- Carries the two rear casters of a hospital robot, and two laser scanners above them.
- Datum: centre of the rear bulkhead's aft face; x sideways, y aft. The plate's underside is 150 mm above the floor.
- Frame sides: inner faces at x ±230, running to y 170.
- Casters: swivel axes at x ±140, y 142; top plates 105 x 85 mm, M8 holes 80 x 60 mm; trail 40 mm, swivelling freely.
- Two props to the top plate above: x ±95, y 208, M6.
- Scanners: centres at x ±195, y 199, turned 135° outward; M4 holes 60 x 40 mm, seat 76 x 56 mm. Each stands on a 5 mm pad of that size, notched round the head of a caster bolt.
- Tail shell: inner face at y 257, corners about R57 round the scanner centres.
- Cables to the scanners and flank sensors need holding along the way.
- Load: 430 N on each caster, robot fully laden.
- Damp from mopped floors. 150 a year.

Bending under the casters sets the thickness. With a wheel swung inward, its load stands 130 mm from the frame side. Taken as a plain cantilever as wide as the caster's top is long, 85 mm, 5 mm steel sees 430 × 130 / 354 mm³ = 158 MPa. At 3 mm it would be 438 MPa, beyond S235. The bulkhead and the two props help, and I leave that as reserve for knocks.

The plate is one flat laser-cut piece, welded to bulkhead and sides. It is 460 mm wide and 225 long, with R30 rear corners. Two turned tabs, 76 x 56 mm, grow out of those corners so that each scanner has a full seat inside the shell's curve.

A 150 x 130 mm opening between the casters saves about 0.8 kg and stays 12 mm clear of their tops. Pairs of slots take cable ties. The scanners' holes are drilled at 4.5 mm, since they set the scanners' direction.

The part in FreeCAD (millimetres):

```python
"""Rear caster plate. Here the bulkhead's aft face is at y = 330, so y is 330 more than in the brief; z = 0 is the plate's underside."""

import FreeCAD as App
import Part
from FreeCAD import Vector

TAIL = 590
SIDES = (1, -1)
FRAME_X = 230
BAY_YS = (-250, 330)
TAIL_PILLARS = [(95, 538), (-95, 538)]
TIE_PITCH = 16
TIE_SLOT = (11, 6)
TAIL_TIES = [(s * x, y, 0) for x, y in ((200, 365), (150, 412)) for s in SIDES]  # x, y, turn
CASTER_X = 140
CASTER_YS = (-345, 472)
CASTER_PLATE_T = 5
REAR_CASTER_HOLES = (80, 60)
SCANNER_HOLES = (60, 40)
REAR_SCANNER_XY = (195, 529)
SCANNER_PAD = (76, 56, 5)


def grid(dx, dy, x=0, y=0):
    """The four corners of a hole pattern."""
    return [(x + i * dx / 2, y + j * dy / 2) for i in SIDES for j in SIDES]


def bore(places, d):
    """Holes through a wall at each place."""
    return [Part.makeCylinder(d / 2, 24, place - Vector(0, 0, 12)) for place in places]


CLEAR = {3: 3.4, 4: 4.5, 5: 5.5, 6: 6.6, 8: 9}  # ISO 273 medium
REAR_SCANNERS = [
    App.Placement(Vector(s * REAR_SCANNER_XY[0], REAR_SCANNER_XY[1], 0), App.Rotation(Vector(0, 0, 1), s * 135))
    for s in SIDES
]


def at_height(points, z):
    return [Vector(x, y, z) for x, y in points]


REAR_BOLTS = [hole for s in SIDES for hole in grid(*REAR_CASTER_HOLES, s * CASTER_X, CASTER_YS[1])]


def tie_slots(ties):
    """Two slots for each cable tie. Unturned, the bundle lies along y."""
    r = TIE_SLOT[1] / 2
    h = TIE_SLOT[0] / 2 - r
    edges = [
        Part.LineSegment(Vector(r, -h, 0), Vector(r, h, 0)),
        Part.Arc(Vector(r, h, 0), Vector(0, h + r, 0), Vector(-r, h, 0)),
        Part.LineSegment(Vector(-r, h, 0), Vector(-r, -h, 0)),
        Part.Arc(Vector(-r, -h, 0), Vector(0, -h - r, 0), Vector(r, -h, 0)),
    ]
    slot = Part.Face(Part.Wire([e.toShape() for e in edges])).extrude(Vector(0, 0, CASTER_PLATE_T))
    slots = []
    for x, y, turn in ties:
        tie = App.Placement(Vector(x, y, 0), App.Rotation(Vector(0, 0, 1), turn))
        for s in SIDES:
            slots.append(slot.translated(Vector(s * TIE_PITCH / 2, 0, 0)).transformed(tie.toMatrix()))
    return slots


def rounded_plate(width, length, radius):
    """A plate centred on the origin, with its four corners rounded."""
    box = Part.makeBox(width, length, CASTER_PLATE_T, Vector(-width / 2, -length / 2, 0))
    corners = [e for e in box.Edges if abs(e.CenterOfMass.z - CASTER_PLATE_T / 2) < 0.01]
    return box.makeFillet(radius, corners)


REAR_SCANNER_HOLES = [scanner.multVec(Vector(x, y, 0)) for scanner in REAR_SCANNERS for x, y in grid(*SCANNER_HOLES)]

plate = Part.makeBox(2 * FRAME_X, TAIL - 35 - BAY_YS[1], CASTER_PLATE_T, Vector(-FRAME_X, BAY_YS[1], 0))
tail_corners = [
    e for e in plate.Edges
    if abs(e.CenterOfMass.z - CASTER_PLATE_T / 2) < 0.01 and abs(e.CenterOfMass.y - (TAIL - 35)) < 0.01
]
plate = plate.makeFillet(30, tail_corners)
plate = plate.cut(rounded_plate(150, 130, 20).translated(Vector(0, 420, 0)))
pads = [rounded_plate(*SCANNER_PAD[:2], 8).transformed(scanner.toMatrix()) for scanner in REAR_SCANNERS]
plate = plate.multiFuse(pads).removeSplitter()

cutters = tie_slots(TAIL_TIES)
cutters += bore(at_height(REAR_BOLTS, 0), CLEAR[8])
cutters += bore(at_height(TAIL_PILLARS, 0), CLEAR[6])
cutters += bore(REAR_SCANNER_HOLES, CLEAR[4])
plate = plate.cut(cutters)

result = plate
Part.show(result)
```
